Here is a small one: the end plate for the roller covers on a welding boom. Each machine has two covers with two ends each, so 160 a year.

Distances count outwards from the carriage plate and away from the boom's centreline. The cover's outer face runs from the plate at 412 mm to 190 mm out, then in a bevel to 255 mm out at 345 mm, then straight to its edge at 182 mm. Its bends have an outer radius of 5.3 mm. It leaves 2.3 mm at each end before the carriage plate's edge.

The boom slides through under this plate. Its tube reaches to 175 mm. A rail 50 mm wide, centred 137 mm out, stands on it up to 199.5 mm, with 4 mm weld seams beside it. Setting the rollers can shift the boom by 2 mm. Spatter should stay out as far as possible.

The plate must close the cover and still let a moving rail through. It is a flat laser blank of S235, 2.28 mm thick, which just fills the room left at the cover's end. The outline follows the cover's outer face, bends included, so the two are welded edge to edge.

The lower edge lies at 182 mm, 7 mm clear of the boom's tube. A notch for the rail is 80 mm wide and reaches to 208 mm. That leaves 15 mm on each side, room for the weld seams, and 8.5 mm over the rail. Both gaps are several times the 2 mm of roller setting, yet small enough to keep most spatter out. The notch's inner corners have a 3 mm radius.

The shape is the same at all four places; a plate only has to be turned over.

The part in build123d (millimetres):

```python
"""Housing end."""

import math
from build123d import *

T2 = 2.28
REACH = 137  # from the carriage plate to the middle of a rail
HOUSING = [(0, 412), (190, 412), (255, 345), (255, 182)]  # out from the plate, h
HOUSING_NOTCH = (80, 26)


def bend_radius(thickness):
    return math.ceil(1.2 * thickness)


with BuildPart() as end:
    with BuildSketch() as outline:
        Polygon((0, HOUSING[-1][1]), *HOUSING[::-1], align=None)
        fillet([outline.vertices().sort_by_distance((*p, 0))[0] for p in HOUSING[1:3]], bend_radius(T2) + T2)
        with Locations((REACH, HOUSING[-1][1])):
            RectangleRounded(HOUSING_NOTCH[0], 2 * HOUSING_NOTCH[1], 3, mode=Mode.SUBTRACT)
    extrude(amount=T2)

result = end.part
```
